Please design the lever that raises a tracked robot's tail onto a step. One sits on each side, between the hull and the track; ten a year. It swings 190 degrees, in mud and rain.

Datum: the pivot axis, and the face of the gear that drives the arm. The gear has a 60 mm pilot and six M5 threads on a 72 mm circle, the first on the arm's centre line. At 218 mm from the pivot the arm carries a wheel's axle with a 12 mm pilot and four M5 threads on a 40 mm circle, at 45 degrees to the centre line.

A gear case ends 0.5 mm inboard of the datum face, but its 35 mm cup, 63 mm from the pivot and 60 degrees off the raised arm, stands 5 mm beyond. The wheels begin 12 mm outboard; a recess in each, at least 114 mm across and 10 mm deep, takes the screw heads, the gear's pilot and the axle's flange. The clutch slips at 130 N m, possibly all on one arm: 600 N anywhere on the lifting wheel, out to 84 mm. Fixed 20 mm stop pins meet the arm's edges 54 and 78 mm from the pivot, 26 mm off its centre line.

Only 12 mm is free between gear and wheels, so the arm is a flat plate: 10 mm 6061-T6, laser cut, with both pilots bored. It clears the wheels by 2 mm.

The stop pins set the width at 52 mm. The root is 85 mm across, which carries the screw circle and passes the cup by 3 mm, and 20 mm blends join it to the arm. They end 42 mm from the pivot, so the first pin, at 54 mm, meets a straight edge.

A slot 110 x 20 mm takes out 57 g. It leaves two legs, 90 mm long and 36 mm apart. At their middle, 125 mm from the pivot, 600 N bends the arm with 56 N m, which pulls one leg and pushes the other with about 10 MPa. Each leg also carries 300 N across, which bends its ends with 13.5 N m and adds about 32 MPa: about 41 MPa in all. The wheel's outer edge is 79 mm from the plate's middle, so the load can also twist the arm with 47 N m. Shared by the two 16 x 10 mm legs, that is about 63 MPa in shear. Together they equal about 117 MPa in tension, and the alloy yields at about 275.

Edges are chamfered 0.4 mm, since people reach in here.

The part in FreeCAD (millimetres):

```python
"""Flipper arm."""

import math
import FreeCAD as App
import Part
from FreeCAD import Vector

CLEAR = {3: 3.4, 4: 4.5, 5: 5.5, 6: 6.6, 8: 9}  # clearance holes
PLATE_LEAD_IN = 0.3
EDGE_BREAK = 0.4  # on the cut edges of thick plates that a hand meets


def polar(radius, angle, centre=(0, 0)):
    return centre[0] + radius * math.cos(math.radians(angle)), centre[1] + radius * math.sin(math.radians(angle))


def bolt_circle(diameter, count, start=0):
    return [polar(diameter / 2, start + 360 * k / count) for k in range(count)]


AXLE_PILOT_D = 12
AXLE_BOLTS = bolt_circle(40, 4, 45)
FLIPPER_L = 218
ARM_T = 10
ARM_ROOT_D = 85
ARM_W = 52
ARM_BLEND = 20
ARM_WINDOW = (70, 180, 20)
GEAR_HUB_D = 60
ARM_BOLTS = bolt_circle(72, 6)


def mouths(part, *diameters):
    """The edges of a part's bores of these sizes."""
    return [e for e in part.Edges if isinstance(e.Curve, Part.Circle) and e.isClosed() and any(abs(2 * e.Curve.Radius - d) < 1e-6 for d in diameters)]


def line(a, b):
    return Part.LineSegment(Vector(*a), Vector(*b)).toShape()


def arc(a, b, c):
    return Part.Arc(Vector(*a), Vector(*b), Vector(*c)).toShape()


def arm_blank():
    root_r = ARM_ROOT_D / 2
    half = ARM_W / 2

    # each blend is tangent to the root circle and to the side of the arm
    blend_y = half + ARM_BLEND
    blend_x = math.sqrt((root_r + ARM_BLEND) ** 2 - blend_y ** 2)
    angle = math.degrees(math.atan2(blend_y, blend_x))
    side_x, side_y = blend_x, half
    mid_x, mid_y = polar(ARM_BLEND, (angle + 180 + 270) / 2, (blend_x, blend_y))
    root_x, root_y = polar(root_r, angle)

    outline = Part.Wire([
        arc((FLIPPER_L, -half), (FLIPPER_L + half, 0), (FLIPPER_L, half)),
        line((FLIPPER_L, half), (side_x, side_y)),
        arc((side_x, side_y), (mid_x, mid_y), (root_x, root_y)),
        arc((root_x, root_y), (-root_r, 0), (root_x, -root_y)),
        arc((root_x, -root_y), (mid_x, -mid_y), (side_x, -side_y)),
        line((side_x, -side_y), (FLIPPER_L, -half)),
    ])

    start, end, width = ARM_WINDOW
    r = width / 2
    window = Part.Wire([
        line((start + r, -r), (end - r, -r)),
        arc((end - r, -r), (end, 0), (end - r, r)),
        line((end - r, r), (start + r, r)),
        arc((start + r, r), (start, 0), (start + r, -r)),
    ])

    up = Vector(0, 0, ARM_T)
    return Part.Face(outline).extrude(up).cut(Part.Face(window).extrude(up))


def hole(centre, diameter):
    return Part.makeCylinder(diameter / 2, ARM_T + 2, Vector(centre[0], centre[1], -1))


ARM_BORES = [((FLIPPER_L, 0), AXLE_PILOT_D), ((0, 0), GEAR_HUB_D)]
ARM_HOLES = ARM_BOLTS + [(FLIPPER_L + u, v) for u, v in AXLE_BOLTS]

arm = arm_blank()
arm = arm.makeChamfer(EDGE_BREAK, [e for e in arm.Edges if abs(e.CenterOfMass.z - ARM_T / 2) > 1])
for centre, diameter in ARM_BORES:
    arm = arm.cut(hole(centre, diameter))
arm = arm.makeChamfer(PLATE_LEAD_IN, mouths(arm, *[diameter for centre, diameter in ARM_BORES]))
for centre in ARM_HOLES:
    arm = arm.cut(hole(centre, CLEAR[5]))

result = arm
Part.show(result)
```
